Design the mount between a small outrunner motor and the two clamps that hold it on a 20 mm tube; 960 are needed a year. Measured from the motor's axis, with x along the tube, the motor's base has M3 threads through its 4 mm thickness at (±12.5, 0) and (0, ±9.5), and the clamps take M3 screws from above at (±28, ±13.5). The clamps' tops stand 2.5 mm above the tube, which leaves that gap for the heads of the motor's screws. The motor is 36 mm across at its base, is cooled by air drawn in through four 7 mm holes in that base at (±9.2, ±9.2), lifts with 24 N and reacts with 0.42 N m, outdoors and with steady vibration.

All the faces are parallel, so the mount can be a flat plate, laser-cut from 7075-T6, deburred and anodised. It measures 66 × 37 mm with 4 mm corners, which leaves 3.3 mm of metal outside the clamp screws' holes.

At 2 mm thick, a standard M3 × 6 screw from below enters the motor's base by 4 mm, its full thickness, and doesn't come out inside. The screw's low button head fits in the gap over the tube.

Strength is ample. With 24 N at the centre of a 56 mm span, the moment is 12 × 28 = 336 N mm. The section there, less its holes, is 21 mm wide, so the stress is 24 MPa.

That leaves metal to remove for cooling air: four 8 mm holes around the motor's screws. Two slots, 8 × 18 mm, lie next to the clamps, and a 9 mm hole is at the centre.

The four holes stand right under the motor's own, at (±9.2, ±9.2). Spread out to (±12, ±11), they would be 3.3 mm off, and the plate would cover 48% of the air inlets. Here 8 mm holes leave the inlets open and 3.5 mm of metal beside the nearest screw's hole.

The model, in CadQuery:

```python
"""Motor plate."""

import cadquery as cq

M3_CLEAR = 3.4
BRANCH_D = 20
BOLT_OUT = 3.5
BRANCH_BOLT_Y = BRANCH_D / 2 + BOLT_OUT
MOTOR_CLAMP_X = 28
MOTOR_PLATE_T, MOTOR_PLATE_END, MOTOR_PLATE_HALF, MOTOR_OPENING = 2, 5, 18.5, 9
MOTOR_HOLES = [(12.5, 0), (-12.5, 0), (0, 9.5), (0, -9.5)]  # outrunner base: four M3 on 25 and 19
SIDES = (-1, 1)
MOTOR_CLAMP_BOLTS = [(sx * MOTOR_CLAMP_X, sy * BRANCH_BOLT_Y) for sx in SIDES for sy in SIDES]

plate = (
    cq.Workplane("XY")
    .rect(2 * (MOTOR_CLAMP_X + MOTOR_PLATE_END), 2 * MOTOR_PLATE_HALF)
    .extrude(MOTOR_PLATE_T)
    .edges("|Z")
    .fillet(4)
    .faces(">Z")
    .workplane()
    .hole(MOTOR_OPENING)
    .pushPoints(MOTOR_HOLES + MOTOR_CLAMP_BOLTS)
    .hole(M3_CLEAR)
    .pushPoints([(s * 22, 0) for s in SIDES])
    .slot2D(18, 8, 90)
    .cutThruAll()
    .rarray(18.4, 18.4, 2, 2)  # cooling air, under the inlets in the motor's base
    .hole(8)
)

result = plate
```
